In an exoskeleton's harness, a 3 mm plastic back shell is screwed to a metal frame behind it. On the wearer's side, something has to keep the screws from tearing through the plastic.

- Two M5 threads in the frame, 84 mm apart on a level line.
- A padded corset covers the shell. It is 5 mm thick and has a window of 106 × 24 mm with 9 mm corners at this place; the part has to lie in it.
- Nothing may press on the wearer's back.
- The harness comes off here for washing, so the screws are undone often.
- Worst pull of the shell away from the frame: 890 N on one pair of screws.
- Two a suit, 100 a year.

Spreading the screws' grip over the plastic takes a stiff bar that disappears in the corset. It is laser cut from 4 mm 6061-T6 sheet, so it stays 1 mm below the corset's face.

At 104 × 22 mm it fills the window with 1 mm to spare all round, and its corners are rounded by 8 mm. The two holes are countersunk for M5, and the heads, 11.2 mm across, lie flush in the 4 mm.

If the shell pulls evenly along the bar, 890 N over the 84 mm between the screws give 890 × 84 / 8 = 9.3 Nm. With a modulus of 22 × 4² / 6 = 59 mm³, that is 159 MPa, which 6061-T6 bears without staying bent.

The model, in build123d:

```python
"""Shell strip."""

from math import acos, sin, tan
from build123d import *

SHELL_PITCH = 84
SHELL_STRIP = (104, 22, 4)
CLEAR = {2: 2.4, 3: 3.4, 4: 4.5, 5: 5.5, 6: 6.6, 8: 9}
Z = Vector(0, 0, 1)
CUT = Mode.SUBTRACT


def path(points, closed=False):
    """Straights through corners (x, y) or (x, y, radius)."""
    at, edges, ends = [Vector(*p[:2]) for p in points], [], []
    for i, p in enumerate(points):
        if len(p) < 3 or not p[2]:
            ends.append((at[i], None, at[i]))
            continue
        a, b = (at[i - 1] - at[i]).normalized(), (at[(i + 1) % len(at)] - at[i]).normalized()
        half = acos(a.dot(b)) / 2
        ends.append((at[i] + a * (p[2] / tan(half)), at[i] + (a + b).normalized() * (p[2] / sin(half) - p[2]), at[i] + b * (p[2] / tan(half))))
    for i, (start, middle, end) in enumerate(ends):
        if middle is not None:
            edges.append(Edge.make_three_point_arc(start, middle, end))
        following = ends[(i + 1) % len(ends)][0]
        if (closed or i < len(ends) - 1) and (following - end).length > 1e-6:
            edges.append(Edge.make_line(end, following))
    return Wire(edges)


def outline(*points):
    face = Face(path(points, closed=True))
    return Sketch([face if face.normal_at().Z > 0 else -face])


def box(x0, x1, y0, y1, r=0):
    return outline((x0, y0, r), (x1, y0, r), (x1, y1, r), (x0, y1, r))


def layer(sketch, low, high, mode=Mode.ADD, on=Plane.XY):
    """Extrudes a sketch between two heights above a plane."""
    return extrude(on.offset(low) * sketch, high - low, dir=on.z_dir, mode=mode)


def spun(profile, on=Plane.XY):
    return on * Solid.revolve(Plane.XZ * outline(*profile).face(), 360, Axis.Z)


def bore(points, way, profile):
    """Cuts a round hollow of (radius, depth) into the piece at each point."""
    add([spun([(0, profile[0][1]), *profile, (0, profile[-1][1])], Plane(p, z_dir=way)).rotate(Axis(p, way), 45) for p in points], mode=CUT)


def drill(points, way, d, depth, lead=0):
    bore(points, way, [(d / 2 + lead, 0), (d / 2, lead), (d / 2, depth)] if lead else [(d / 2, 0), (d / 2, depth)])


def countersink(points, way, d, depth):
    """For ISO 10642."""
    drill(points, way, CLEAR[d], depth, lead=(2.24 * d - CLEAR[d]) / 2)


length, width, t = SHELL_STRIP
with BuildPart() as strip:
    layer(box(-length / 2, length / 2, -width / 2, width / 2, 8), 0, t)
    countersink([(s * SHELL_PITCH / 2, 0, t) for s in (-1, 1)], -Z, 5, t)

result = strip.part
```
